We need an insulating carrier for four flat contacts, 0.3 mm thick, in a right-angle connector. Five go into each unit, 1,500,000 a year. Datum: connector's front face x = 0, forward positive; board z = 0.

- The contacts leave forward at x -2, at z 5.8, 7.9, 18.1 and 20.2, and downward at x -3.35, -6.05, -8.75 and -11.45. They are 0.7 wide, widening to 0.9 below z 1.6, where they leave downward. The lower pair of heights takes the front tails.
- It slides in from behind. Pocket: front wall at x -2, ceiling z 21.5 rising rearward by half a degree, end x -14.1. A plate below tops out at z 1.
- A window in the front wall, 2.3 high and 0.8 wide at z 11.3, sets its place. Up to x 2 is free.
- Neighbours of another kind stand 0.8 away on one or both sides; their windows are at z 14.7.
- The ceiling presses it down to drive the tails into the board.

Neighbouring long lines form 100 ohm pairs where they run side by side.

Moulding the plastic round the contacts fixes all four at once and lets the plate push them into the board without slipping. I choose PBT with 30% glass.

At 0.8 pitch the plate is 0.75 thick, so it stands clear of its neighbours and their errors don't add. That leaves skins of only 0.225 mm over the contacts, thin for this resin and the thing to watch on first mouldings.

A key 2.2 high and 4 long, chamfered at its tip, enters the window. At its height it can't enter the other kind's. The top edge slopes with the pocket's ceiling, so the pressing force spreads along it.

Plastic between two lines lowers their impedance. Each of the two long contacts therefore lies in an air slot 1.2 mm wide, from 1.4 to 6.6 mm along its path with its round ends, where the neighbours run face to face until their bends part them. Three 1 mm holes on each long leg let mould pins pinch it flat.

CAD program (CadQuery, mm):

```python
"""Wafer A. An insulating plate moulded round four contacts. Its key enters the housing's front wall, and the pocket's roof presses it into the board."""

from math import cos, pi, radians, sin, tan
import cadquery as cq

T = 0.25
PORT_H = 8.95
PORT_DEPTH = 48.8
LENGTH, HEIGHT, STANDOFF = 63.2, 25, 0.5
PLAY, CLEAR = 0.05, 0.15
MID = HEIGHT / 2
REAR = -LENGTH + T
DECK = MID - T - PORT_H  # half the gap between the two ports for plug-in modules
LEAD_IN = 0.4
CARD_Z = 2.85  # from there to the middle of each port's card slot
SLOTS_Z = [STANDOFF + MID + way * (DECK + CARD_Z) for way in (-1, 1)]
BODY_L = -REAR - PORT_DEPTH - PLAY
DRAFT = 0.5
WAFER_T = 0.75
WAFER_X = -2
WAFER_H = 21.5
KEY_Z, KEY_L, KEY_H = {"A": 11.3, "B": 14.7}, 4, 2.2  # neither kind fits the other's windows
CONTACT_T = 0.3
BEAM_Z = 1.05
TRACE_W = 0.7  # 0.21 mm2 for 0.5 A: 22 milliohm in the longest contact
TRACE_X, TRACE_PITCH, STAGGER = -4, 2.7, 0.65  # staggered in plastic, or face to face in air, two traces make a pair of 100 ohm
AIR_W, AIR_FROM, AIR_TO, PINCH_D, PINCH_PITCH = 1.2, 2, 6, 1, 4.5  # air slots, measured along the trace, and the mould's pins
SHANK_W = 0.9
SHANK_H = 1.6
ORGANISER_T = 1
ROWS = range(4)


def upright(thickness):
    """A workplane from which an extrusion by the thickness is centred on the wafer."""
    return cq.Workplane("XZ", origin=(0, thickness / 2, 0))


def beam_place(row):
    """The middle of the card slot that a row serves, and the side of it on which the row lies."""
    return SLOTS_Z[row // 2], 1 if row % 2 else -1


def tail_x(row, kind):
    return TRACE_X - row * TRACE_PITCH + (STAGGER if kind == "A" else -STAGGER)


def trace_line(row, kind):
    """The middle of a trace: the x of its leg, the z of its beam and the radius of the bend between them.
    Those of wafer B turn down further back than those of A,
    and the host's tracks, which leave rearward, make the two legs of a pair equally long."""
    slot, way = beam_place(row)
    return tail_x(row, kind), slot + way * BEAM_Z, 1 + 2 * row


def contact_blank(row, kind):
    """Trace and shank, as far as the wafer holds them."""
    x, z, r = trace_line(row, kind)
    half = TRACE_W / 2
    outer, inner = (r + half) * cos(pi / 4), (r - half) * cos(pi / 4)
    return (
        upright(CONTACT_T)
        .moveTo(WAFER_X, z + half)
        .lineTo(x + r, z + half)
        .threePointArc((x + r - outer, z - r + outer), (x - half, z - r))
        .lineTo(x - half, SHANK_H)
        .lineTo(x - SHANK_W / 2, SHANK_H)
        .lineTo(x - SHANK_W / 2, CLEAR)
        .lineTo(x + SHANK_W / 2, CLEAR)
        .lineTo(x + SHANK_W / 2, SHANK_H)
        .lineTo(x + half, SHANK_H)
        .lineTo(x + half, z - r)
        .threePointArc((x + r - inner, z - r + inner), (x + r, z - half))
        .lineTo(WAFER_X, z - half)
        .close()
        .extrude(CONTACT_T)
    )


def air_slot(row, kind):
    """A round-ended slot that follows the trace into its bend."""
    x, z, r = trace_line(row, kind)
    half = AIR_W / 2
    bend = WAFER_X - x - r  # length of the straight before the bend

    def beside(distance, side):
        if distance < bend:
            return WAFER_X - distance, z + side
        angle = (distance - bend) / r
        return x + r - (r + side) * sin(angle), z - r + (r + side) * cos(angle)

    start = max(AIR_FROM, bend)
    middle = (start + AIR_TO) / 2
    slot = upright(WAFER_T).moveTo(*beside(AIR_FROM, half))
    if AIR_FROM < bend:
        slot = slot.lineTo(*beside(bend, half))
    slot = (
        slot.threePointArc(beside(middle, half), beside(AIR_TO, half))
        .tangentArcPoint(beside(AIR_TO, -half), relative=False)
        .threePointArc(beside(middle, -half), beside(start, -half))
    )
    if AIR_FROM < bend:
        slot = slot.lineTo(*beside(AIR_FROM, -half))
    return slot.tangentArcPoint(beside(AIR_FROM, half), relative=False).close().extrude(WAFER_T)


kind = "A"

rise = (BODY_L + WAFER_X) * tan(radians(DRAFT))
wafer = (
    upright(WAFER_T)
    .polyline([(-BODY_L, ORGANISER_T), (WAFER_X, ORGANISER_T), (WAFER_X, WAFER_H), (-BODY_L, WAFER_H + rise)])
    .close()
    .extrude(WAFER_T)
)
key = (
    cq.Workplane("XY", origin=(WAFER_X + KEY_L / 2, 0, KEY_Z[kind]))
    .box(KEY_L, WAFER_T, KEY_H)
    .faces(">X")
    .edges()
    .chamfer(LEAD_IN / 2)
)
wafer = wafer.union(key)

for row in ROWS[2:]:  # the long traces: an air slot where neighbours run face to face, and holes where the mould pinches them
    pins = (
        upright(WAFER_T)
        .pushPoints([(tail_x(row, kind), i * PINCH_PITCH) for i in (1, 2, 3)])
        .circle(PINCH_D / 2)
        .extrude(WAFER_T)
    )
    wafer = wafer.cut(air_slot(row, kind)).cut(pins)

for row in ROWS:
    wafer = wafer.cut(contact_blank(row, kind))

result = wafer
```
